- Task: take the clamp force of the screw that locks an aircraft's removable tail boom, and keep that screw when it is undone.
- Datum: the underside of the boom's round aluminium socket, on the screw's axis; z points down.
- The socket is 17 mm across and lies crosswise to the screw. It has a 4.3 mm hole here.
- Screw: M4 × 18, with 6 mm of thread at its tip and a 2.8 mm shank. A washer pair under its head is 7.6 mm across and 1.8 thick.
- The screw's tip must end between 7.0 and 8.2 mm above the datum, to hold well without reaching the leads.
- A printed nylon pylon surrounds the place down to z = 5.5. It must not be clamped.
- Clamp force: about 1.2 kN, at 1 N m.
- 100 a year, two per aircraft.

Nylon creeps under a bolt, so the clamp force must run from washer to socket through metal alone. A 9 mm bush of 7075 does that. Its solid ring has 48 mm², which puts only about 25 MPa on it. It is bonded into the pylon, but the glue carries no preload.

The screw sets the length. Of its 18 mm, the washers take 1.8 and the reach above the datum 7.7, which leaves 8.5 on the axis. The upper end is milled to a 17 mm saddle and fits round the socket; over its horns the bush is 9.5 mm long.

The lower 2 mm are tapped M4, and the rest is bored to 4.5. The screw's thread passes through the short one and is then free in 6.5 mm of bore, enough for its 6 mm. It cannot fall out unless it is unscrewed again. Turning comes first, then tapping and the saddle.

The part in CadQuery (millimetres):

```python
"""Boom lock bush. Here z = 0 is its lower end, 8.5 below the brief's datum; z points down, as in the brief."""

import cadquery as cq

LOCK_D = 4
BUSH_D = 9
BUSH_L = 8.5
BUSH_THREAD = 2
BUSH_BORE = 4.5
BUSH_SADDLE = 1
BUSH_CHAMFER = 0.3
SOCKET_D = 17

seat = SOCKET_D

r, bore, end = BUSH_D / 2, BUSH_BORE / 2, -BUSH_L - BUSH_SADDLE
bush = (
    cq.Workplane("XZ")
    .polyline([
        (LOCK_D / 2, 0),
        (r - BUSH_CHAMFER, 0),
        (r, -BUSH_CHAMFER),
        (r, end),
        (bore, end),
        (bore, -BUSH_THREAD),
        (LOCK_D / 2, -BUSH_THREAD),
    ])
    .close()
    .revolve(360, (0, 0, 0), (0, 1, 0))
)
saddle = (
    cq.Workplane("YZ")
    .center(0, -BUSH_L - seat / 2)
    .circle(seat / 2)
    .extrude(BUSH_D, both=True)
)

result = bush.cut(saddle)
```
